Front shell of a toy's radio handset, for small hands: at most 85 x 65 mm. Datum: the joint with the back shell, middle of the lower edge; x right, z up, depth toward the thumbs.

- Buttons: ovals of 19 x 8.5, upright at (−24, 30) and level at (24, 30). Their flanges are 1.2 larger all round and 1.1 thick. They rest 0.4 above switches whose tops are at depth 7.5.
- Board: front face at depth 4.4, holes at (−11, 22.5) and (11, 35.5).
- Lamp: 3 mm, at (0, 43).
- Back shell: screw tubes end at depth 4, at (±16, 46.5) and (±20, 14).
- Whip aerial: a 1 mm wire lies on the joint, its eye round (−26, 45.5). Its 3.6 mm sleeve leaves upward at x −28.
- Label: 44 x 9, round ended, at z 9.5.

It will be dropped. 100,000 a year.

Switches and buttons fix the depth: 7.5 + 0.4 + 1.1 puts the inner face at 9 mm. With a 2 mm wall the front lies at 11. The shell is injection moulded in ABS, which stands drops, and measures 74 x 54 mm with rounded edges.

All posts rise from the inner face toward the joint, so the mould opens straight. Six of 4.6 mm take 2 mm screws, two for the board and four for the back shell. A stouter one of 5.6 mm holds the aerial's eye, since a child will pull there. It ends 0.5 mm short of the joint, so the wire lies centred on it. In a sharp corner at a post's root, a drop or a pull on the aerial could start a crack, so all seven meet the inner face in a radius of 0.5 mm.

The button openings have 0.25 mm of play all round, and the flanges are too large to pass. But at 1.2 mm all round, the level button's flange reaches x 34.7, and the radius in the shell's inner corner starts at 34.35, so the flange's end fouls it by about 0.1 mm. The buttons' designer is asked to cut the flanges flat at both ends, 0.6 mm shorter at each. The level one then ends at 34.1, or at 34.35 with the play taken up, and its ends still reach 0.35 mm past the opening. Half of a 3.8 mm notch in the top edge guides the sleeve. A lip 1.2 mm high enters the back shell. The label lies 0.4 mm deep, and a raised ring surrounds the lamp. In a seat of just 44 x 9, a label cut slightly large would ride up on the edge, so the seat has 0.25 mm of play all round and measures 44.5 x 9.5.

CAD program (CadQuery, mm):

```python
"""Handset front. Depth toward the thumbs runs along -y, from the joint at y = 0."""

import math
import cadquery as cq

SIDES = (-1, 1)
WALL = 2.0
DRAFT = 1.0
RIB_DRAFT = 0.6
LIP, LIP_PLAY = 1.2, 0.15  # stepped joint of two half shells
ROOT = WALL / 4
BOSS_D = 5.6
PILOT_D = 2.15
SMALL_BOSS = 4.6
SMALL_PILOT = 1.65
BOARD_T = 1.2
HANDSET_W = 74
HANDSET_H = 54
HANDSET_FRONT = -11
HANDSET_SCREWS = [(s * x, z, -4) for s in SIDES for x, z in ((16, 46.5), (20, 14))]
BUTTONS, BUTTON_L, BUTTON_W = [(-24, 30, 90), (24, 30, 0)], 19, 8.5  # x, z, turn
LABEL_Z, LABEL_L, LABEL_W = 9.5, 44, 9
LABEL_PLAY = 0.25  # all round the label in its seat
TX_Y = -3.2
TX_LAMP = (0, 43)
TX_HOLES = [(-11, 22.5), (11, 35.5)]
WHIP_X = -28
WHIP_Z = 45.5
WHIP_WIRE = 1
WHIP_EYE = 2
SLEEVE_D = 3.6


def tan(degrees):
    return math.tan(math.radians(degrees))


def cone(at, a, b, d, draft):
    """A round post of diameter d at a, drawn to b. It narrows by the draft, or widens if that is negative."""
    (x, z), length = at, a - b
    return cq.Solid.makeCone(d / 2, d / 2 - length * tan(draft), length, cq.Vector(x, a, z), cq.Vector(0, -1, 0))


def pilot(at, top, bottom, d=PILOT_D):
    """The drafted hole in which a tapping screw forms its thread."""
    return cone(at, top, bottom, d, RIB_DRAFT)


def handset_skin(wall):
    """The drafted body, moved inward by the wall, with rounded edges."""
    return (
        cq.Workplane("XZ")
        .center(0, HANDSET_H / 2)
        .rect(HANDSET_W - 2 * wall, HANDSET_H - 2 * wall)
        .extrude(-HANDSET_FRONT - wall, taper=DRAFT)
        .edges("not >Y")
        .fillet(2.5 - wall)
    )


inner, board = HANDSET_FRONT + WALL, TX_Y - BOARD_T
posts, whip_post = [*HANDSET_SCREWS, *[(x, z, board) for x, z in TX_HOLES]], (WHIP_X + WHIP_EYE, WHIP_Z)

# half shell with its lip
room = handset_skin(WALL)
lip = (
    cq.Workplane("XZ")
    .add(handset_skin((WALL + LIP_PLAY) / 2).faces(">Y").wires())
    .add(room.faces(">Y").wires())
    .toPending()
    .extrude(-LIP)
)
part = handset_skin(0).cut(room).union(lip)

part = part.union(cq.Workplane(obj=cone(whip_post, -WHIP_WIRE / 2, inner, BOSS_D, -RIB_DRAFT)))
for x, z, y in posts:
    part = part.union(cq.Workplane(obj=cone((x, z), y, inner, SMALL_BOSS, -RIB_DRAFT)))
part = (
    part.edges("%CIRCLE")
    .filter(lambda e: abs(e.Center().y - inner) < 0.01)
    .fillet(ROOT)  # the posts' roots
)
part = part.cut(cq.Workplane(obj=pilot(whip_post, -WHIP_WIRE / 2, inner)))
for x, z, y in posts:
    part = part.cut(cq.Workplane(obj=pilot((x, z), y, inner - 0.8, d=SMALL_PILOT)))

# ring and hole for the lamp
ring = (
    cq.Workplane("XY", origin=(TX_LAMP[0], HANDSET_FRONT, TX_LAMP[1]))
    .moveTo(4.8, 0)
    .circle(0.7)
    .revolve(360, (0, 0, 0), (0, 1, 0))
)
lamp_hole = cq.Workplane("XZ", origin=(0, inner + 1, 0)).center(*TX_LAMP).circle(3.4 / 2).extrude(WALL + 2)

# half of the whip's hole, which runs straight out through the lip
whip_r = (SLEEVE_D + 0.2) / 2
whip_notch = (
    cq.Workplane("XY", origin=(WHIP_X, 0, HANDSET_H - 3))
    .moveTo(-whip_r, LIP + 1)
    .lineTo(-whip_r, 0)
    .threePointArc((0, -whip_r), (whip_r, 0))
    .lineTo(whip_r, LIP + 1)
    .close()
    .extrude(4)
)
part = part.union(ring).cut(whip_notch).cut(lamp_hole)

front = cq.Workplane("XZ", origin=(0, HANDSET_FRONT, 0))
for x, z, turn in BUTTONS:
    part = part.cut(
        front.pushPoints([(x, z)])
        .ellipse(BUTTON_L / 2 + 0.25, BUTTON_W / 2 + 0.25, turn)
        .extrude(-WALL)
    )

# seat for a label
part = part.cut(
    front.pushPoints([(0, LABEL_Z)])
    .slot2D(LABEL_L + 2 * LABEL_PLAY, LABEL_W + 2 * LABEL_PLAY)
    .extrude(-0.4)
)

result = part
```
